This lid closes the gear side of a toy robot's right foot drive. Datum: the joint with the gearbox case; depth d runs inward from it, y back, z up from the floor.

- Gears to clear, as (y, z), diameter, deepest d: wheels (-24, 12) and (19, 12), 17.3, 3.5; idler (-2.5, 21.5), 31.7, 3.5; second gear (10.9, 33.5), 19.7, 6.4; first gear (6.5, 44.7), 16.7 to d 3.2, then 6.2 to d 6.4.
- Their 2 mm pins need support here: to d 7.3 at the wheels, 5.5 at the idler and 8.4 at the other two.
- The motor shaft, 2 mm, reaches d 7.8 at (-2.5, 40.3), and carries a 5.15 mm pinion to d 3.3.
- The foot has 5.15 mm sockets on the wheel axes, d 5.4 to 8.6. Its wall is at d 9.8.
- The sole is open under both wheel gears. No finger may touch them.
- Two 2.2 mm screws at (-14.9, 37.3) and (18.3, 44.6).
- It shares a 30 N push on the foot.
- 100,000 a year.

The hard place is the sole, where the wheel gears come within 3.4 mm of the floor. There the lid bulges into a 1 mm thick guard that follows each gear with about 0.4 mm of air and fills the opening. Its underside stays 1.9 mm off the floor.

Making the whole lid deep enough for the tallest gears would waste room, so its floor lies at d 3.7, with two round pockets down to d 6.6 for the first and second gears. Walls are 1.3 mm, but only 0.7 mm between the second gear's pocket and the screw well beside it. ABS suits it, as it mainly steadies pins and keeps fingers out.

Blind 2.05 mm holes take the pin ends. The deepest bosses end at d 9.5, just inside the foot's wall. A 3 mm hole lets the motor shaft pass without rubbing. On the wheel axes, 5 mm pegs enter the foot's sockets, so the drive hangs from both sides. Screw heads sit in wells, on 1.5 mm of material.

The boss of the screw at (18.3, 44.6) is trimmed flush with the wall of the second gear's pocket. Left round, it would jut 0.3 mm into the pocket and stop at d 4.7, so the pocket would widen again behind it and the lid couldn't leave a straight-pull mould.

CAD program (build123d, mm):

```python
"""Right gearbox cover, drawn as the left one and mirrored. In the result the joint with the case lies at x = 8.4, and depth d runs from there along +x; y and z are the brief's."""

import math
from functools import cache
from build123d import *

WALL = 1.5
PIN_DRAFT = 0.6
PLAY = 0.25  # on the diameter of a screw's clearance hole
SMALL = (2.2, 6.5, 4.2, 1.75)
MODULE = 0.5
SHIFT = 0.3
PINION_TEETH, FIRST_TEETH, SECOND_TEETH, IDLER_TEETH, WHEEL_TEETH = 8, (32, 10), (38, 10), 62, 32
TYRE_D = 24
WHEELS_Y, WHEELBASE = -2.5, 43
MOTOR_AT, FIRST_ANGLE = (WHEELS_Y, 40.3), 26
MOTOR_X = -6.8
PLATE_X = -8.4
COVER_X = -12.1
POCKET_X = -15
BOX_WALL, BOX_FLOOR, FLOOR_T, GEAR_ROOM = 1.3, 4.2, 1, 0.4
PIN_D, GEAR_PIN, AXLE = 2, 10, 28
AXLE_BOSS = 5
GEARBOX = [(-34.5, BOX_FLOOR), (-37, 9), (-37, 15.5), (-29.5, 23.6), (-18.8, 29), (-18.8, 39), (-9, 51), (1, 55), (12, 55), (21.6, 47.6), (21.6, 25.3), (27.5, 22.5), (32, 15.5), (32, 9), (29.5, BOX_FLOOR)]
GEARBOX_SCREWS = [(-14.9, 37.3), (18.3, 44.6)]
ACROSS = {"x": "yzx", "y": "xzy", "z": "xyz"}
CUT = Mode.SUBTRACT


def tan(degrees):
    return math.tan(math.radians(degrees))


def polar(r, degrees, centre=(0, 0)):
    return centre[0] + r * math.cos(math.radians(degrees)), centre[1] + r * math.sin(math.radians(degrees))


def spot(axes, *values):
    """The point that has these values on the axes named."""
    return Vector(*(values[axes.index(a)] for a in "xyz"))


def box(a0, a1, b0, b1):
    return [(a0, b0), (a1, b0), (a1, b1), (a0, b1)]


def inset(outline, by):
    """An outline with every side moved inward."""
    pairs = list(zip(outline, outline[1:] + outline[:1]))
    turn = math.copysign(1, sum(p[0] * q[1] - q[0] * p[1] for p, q in pairs))
    normals = [Vector(p[1] - q[1], q[0] - p[0]).normalized() * turn for p, q in pairs]
    steps = [(m + n) * (by / (1 + m.dot(n))) for m, n in zip(normals[-1:] + normals, normals)]
    return [(p[0] + s.X, p[1] + s.Y, *p[2:]) for p, s in zip(outline, steps)]


def ring(axis, outline, h, r=0):
    """An outline as a wire at h along the axis. Its corners are rounded by r, or by a point's third value."""
    points = [spot(ACROSS[axis], p[0], p[1], h) for p in outline]
    corners = []
    for before, p, after, given in zip(points[-1:] + points, points, points[1:] + points[:1], outline):
        radius = given[2] if len(given) > 2 else r
        a, b = (before - p).normalized(), (after - p).normalized()
        half = math.acos(a.dot(b)) / 2
        run = radius / math.tan(half)
        corners.append([p + a * run, p + (a + b).normalized() * (radius / math.sin(half) - radius), p + b * run] if radius else [p])
    edges = []
    for corner, following in zip(corners, corners[1:] + corners[:1]):
        edges += [Edge.make_three_point_arc(*corner)] if len(corner) > 1 else []
        edges.append(Edge.make_line(corner[-1], following[0]))
    return Wire(edges)


def slab(axis, outline, *levels, r=0):
    """An outline lofted along an axis through levels (height, inset)."""
    return Solid.make_loft([ring(axis, inset(outline, by), h, r) for h, by in levels], ruled=True)


def pad(axis, outline, h0, h1, draft=0, r=0):
    """An outline extruded from h0 to h1, narrowing by the draft."""
    if draft:
        return slab(axis, outline, (h0, 0), (h1, abs(h1 - h0) * tan(draft)), r=r)
    return Solid.extrude(Face(ring(axis, outline, h0, r)), spot(ACROSS[axis], 0, 0, h1 - h0))


def rod(axis, at, d, h0, h1, draft=0):
    """A cylinder of diameter d at h0 that runs to h1, narrowing by the draft."""
    plane = Plane(spot(ACROSS[axis], *at, h0), z_dir=spot(ACROSS[axis], 0, 0, h1 - h0))
    long = abs(h1 - h0)
    return Solid.make_cone(d / 2, d / 2 - long * tan(draft), long, plane) if draft else Solid.make_cylinder(d / 2, long, plane)


def turned(axis, at, *steps):
    """A solid of revolution through steps (height, diameter)."""
    profile = [(steps[0][0], 0), *steps, (steps[-1][0], 0)]
    face = Face(Wire.make_polygon([spot(ACROSS[axis], at[0] + d / 2, at[1], h) for h, d in profile]))
    return Solid.revolve(face, 360, Axis(spot(ACROSS[axis], *at, 0), spot(ACROSS[axis], 0, 0, 1)))


def centres(a, b):
    return MODULE * (a + b) / 2


def bearing(a, b):
    return math.degrees(math.atan2(b[1] - a[1], b[0] - a[0]))


def apex(a, b, near, far):
    """The point to the right of a to b that lies near from a and far from b."""
    span = math.dist(a, b)
    return polar(near, bearing(a, b) - math.degrees(math.acos((span ** 2 + near ** 2 - far ** 2) / (2 * span * near))), a)


WHEEL_AT = [(WHEELS_Y + way * WHEELBASE / 2, TYRE_D / 2) for way in (-1, 1)]
IDLER_AT = (WHEELS_Y, TYRE_D / 2 + math.sqrt(centres(IDLER_TEETH, WHEEL_TEETH) ** 2 - (WHEELBASE / 2) ** 2))
FIRST_AT = polar(centres(PINION_TEETH, FIRST_TEETH[0]), FIRST_ANGLE, MOTOR_AT)
SECOND_AT = apex(IDLER_AT, FIRST_AT, centres(SECOND_TEETH[1], IDLER_TEETH), centres(FIRST_TEETH[1], SECOND_TEETH[0]))
GEAR_PINS = [(FIRST_AT, MOTOR_X - GEAR_PIN), (SECOND_AT, MOTOR_X - GEAR_PIN), (IDLER_AT, COVER_X - 1.8)]
AXLE_X = COVER_X - 3.6
AXLE_ENDS = {-1: AXLE_X - 1.3, 1: AXLE_X + AXLE + 1.3}


def gear_room(count, shift):
    """The diameter that a gear needs to turn in."""
    return MODULE * (count + 2 + 2 * shift) + 2 * GEAR_ROOM


@cache
def make_left_gearbox_cover():
    """Closed all round: a guard under each wheel's gear fills its window in the sole."""
    wheel, pockets = gear_room(WHEEL_TEETH, SHIFT), [(SECOND_AT, gear_room(SECOND_TEETH[0], -SHIFT) + 0.2), (FIRST_AT, gear_room(FIRST_TEETH[1], SHIFT) + 0.6)]
    with BuildPart() as room:
        add([pad("x", inset(GEARBOX, BOX_WALL), PLATE_X + 1, COVER_X, 1, r=1), pad("x", box(WHEEL_AT[0][0], WHEEL_AT[1][0], BOX_FLOOR + FLOOR_T, 7), PLATE_X + 1, COVER_X, 1)])
        add([rod("x", at, wheel + 0.1, PLATE_X + 1, COVER_X, PIN_DRAFT) for at in WHEEL_AT])
        add([rod("x", at, SMALL[2] + 2.3, PLATE_X + 2, COVER_X - 1, -PIN_DRAFT) for at in GEARBOX_SCREWS], mode=CUT)
        add([rod("x", at, d, PLATE_X + 1, POCKET_X, PIN_DRAFT) for at, d in pockets])  # after the screw bosses, so that they leave no undercut in a pocket
    with BuildPart() as cover:
        add([pad("x", GEARBOX, PLATE_X, COVER_X - BOX_WALL, 1, r=2)] + [rod("x", at, wheel + 0.1 + 2 * FLOOR_T, PLATE_X, COVER_X - BOX_WALL, PIN_DRAFT) for at in WHEEL_AT]
            + [rod("x", at, d + 2 * BOX_WALL - 0.2, PLATE_X, POCKET_X - BOX_WALL, PIN_DRAFT) for at, d in pockets])
        add([turned("x", at, (COVER_X, AXLE_BOSS), (AXLE_ENDS[-1] + 0.3, AXLE_BOSS - 0.08), (AXLE_ENDS[-1], AXLE_BOSS - 0.6)) for at in WHEEL_AT] + [rod("x", at, PIN_D + 2.4, x + 1.5, x - 1.1) for at, x in GEAR_PINS])
        add(room.part, mode=CUT)
        add([rod("x", at, PIN_D + 0.05, PLATE_X, x - 0.15) for at, x in GEAR_PINS + [(at, AXLE_X) for at in WHEEL_AT]] + [rod("x", MOTOR_AT, PIN_D + 1, PLATE_X, -20)], mode=CUT)
        add([turned("x", at, (PLATE_X + 1, SMALL[0] + PLAY), (PLATE_X - WALL, SMALL[0] + PLAY), (PLATE_X - WALL, SMALL[2] + 0.3), (-20, SMALL[2] + 0.6)) for at in GEARBOX_SCREWS], mode=CUT)
    return cover.part


piece = make_left_gearbox_cover()

with BuildPart() as other:
    add(mirror(piece, about=Plane.YZ, mode=Mode.PRIVATE))

result = other.part
```
